Between the floating brush head of a robot vacuum and its dust bin we need an airtight passage for dirty air, with a clear section of 80 × 12 mm. Take y along the flow. The head's rigid throat ends at y 61.5 and is 84.2 × 16.2 mm outside. A fixed wall from y 76.3 to 78.5 has an opening of 82 × 14 mm, in line with the throat. Behind it the bin's flat front comes to rest at y 80, where the bin's own catch holds it, and is pulled away for emptying. The flat floor of an air duct lies 7.9 mm above the throat's top when the head is level. The throat's end moves 7 mm up and 1.8 mm down as the head follows the floor, thousands of times in a run, and only the head's own weight brings it back. Make it for 100,000 robots a year.

Only 14.8 mm lies between throat and wall, and the throat moves 7 mm across it. A straight rubber sleeve would have to stretch to 16.4 mm and would hold the light head back as it rises. Two folds, each 3 mm high, add about 5.5 mm of skin, so the rubber bends instead of stretching.

I press it in EPDM, which stays supple, with a skin of about 1 mm. It is moulded round a loose core, and the folds are stripped off it.

The collar is 84 × 16 mm inside, slightly smaller than the throat, and sits on it over 3.8 mm. That alone doesn't hold it: the rubber stretches by only 0.5%, which gives a pull of about 0.02 N round the throat (2 N/mm² × 0.5% × 0.6 × 3.8 mm) and presses on the corners alone, so the moving head would work it off. So I have the collar glued to the throat, with a cyanoacrylate made for EPDM, before the air duct covers it. A head that is taken out for repair then needs a new soft duct. Only 0.9 mm is left between throat and air duct when the head is fully up, and a collar with a wall of 1.2 mm would strike there. Its wall is therefore 0.6 mm, which clears the air duct by about 0.2 mm at the collar's rear edge. The other end passes through the wall's opening and is glued there. Behind the wall it thickens to a flange that ends at y 79 and carries a glued ring of soft closed-cell EPDM foam, 1.5 mm thick, 84 × 16 mm outside and 80 × 12 mm inside. The ring reaches to y 80.5. The bin squeezes it by 0.5 mm when it slides in, and the bin's catch keeps it squeezed, so the duct needs no latch or clamp of its own. A solid flange to y 80.5 would be too hard for this: rubber pressed from 2 to 1.5 mm pushes back with about 0.5 N/mm², or about 100 N over the 190 mm² that the wall backs. At about 0.05 N/mm² over 370 mm², the foam takes the same 0.5 mm with about 20 N. The ring is cut from sheet as a piece of its own, so the program builds only the rubber that it is glued to. The bore stays at 80 × 12 mm between the folds.

CAD program (FreeCAD, mm):

```python
"""Soft duct. A bellows of two folds, which lets the roller housing float; its collar is glued to the throat and its flange carries the foam ring that seals on the bin."""

import math

import FreeCAD as App
import Part
from FreeCAD import Vector

WALL = 2
THROAT = (-40, 40, 26.5, 38.5)
THROAT_END = 61.5
FOLDS, FOLD_HIGH, FOLD_SLOPE, COLLAR = (65.7, 72.3), 3, 2.6, 3.8  # bellows of the soft duct
BAY_Y = 78.5
BIN_FRONT = 80
FOAM = 1.5  # thickness of the ring that is glued to the flange; the bin squeezes it by 0.5


def throat_ring(grow, y):
    """The outline of the throat's bore, grown all round, at the level y."""
    x0, x1, z0, z1 = THROAT
    r = 2 + grow
    centres = [(x1 - 2, z1 - 2), (x0 + 2, z1 - 2), (x0 + 2, z0 + 2), (x1 - 2, z0 + 2)]
    corners = []
    for i, (x, z) in enumerate(centres):
        angles = [math.radians(90 * i + a) for a in (0, 45, 90)]
        corners.append([Vector(x + r * math.cos(a), y, z + r * math.sin(a)) for a in angles])
    edges = []
    for i, corner in enumerate(corners):
        edges.append(Part.Arc(*corner).toShape())
        edges.append(Part.LineSegment(corner[2], corners[(i + 1) % 4][0]).toShape())
    return Part.Wire(edges)


def pad(grow, start, end):
    return Part.Face(throat_ring(grow, start)).extrude(Vector(0, end - start, 0))


def bellows(wall, end):
    """The folded skin that stands wall outside the throat's bore, from the throat's end back."""
    crest = 0.15 + 0.3 * wall
    folds = [(y + dy, grow) for y in FOLDS for dy, grow in ((-crest - FOLD_SLOPE, 0), (-crest, FOLD_HIGH), (crest, FOLD_HIGH), (crest + FOLD_SLOPE, 0))]
    sections = [throat_ring(grow + wall, y) for y, grow in [(THROAT_END, 0), *folds, (end, 0)]]
    return Part.makeLoft(sections, True, True)


def soft_duct_room():
    return pad(WALL, THROAT_END - COLLAR, THROAT_END).fuse(bellows(0, BIN_FRONT + 0.5))


duct = bellows(1, BAY_Y).multiFuse([
    pad(WALL + 0.6, THROAT_END - COLLAR, THROAT_END + 1),  # thin, to pass under the air duct
    pad(WALL, BAY_Y, BIN_FRONT + 0.5 - FOAM),
]).removeSplitter()
duct = duct.cut(soft_duct_room()).removeSplitter()

result = duct
Part.show(result)
```
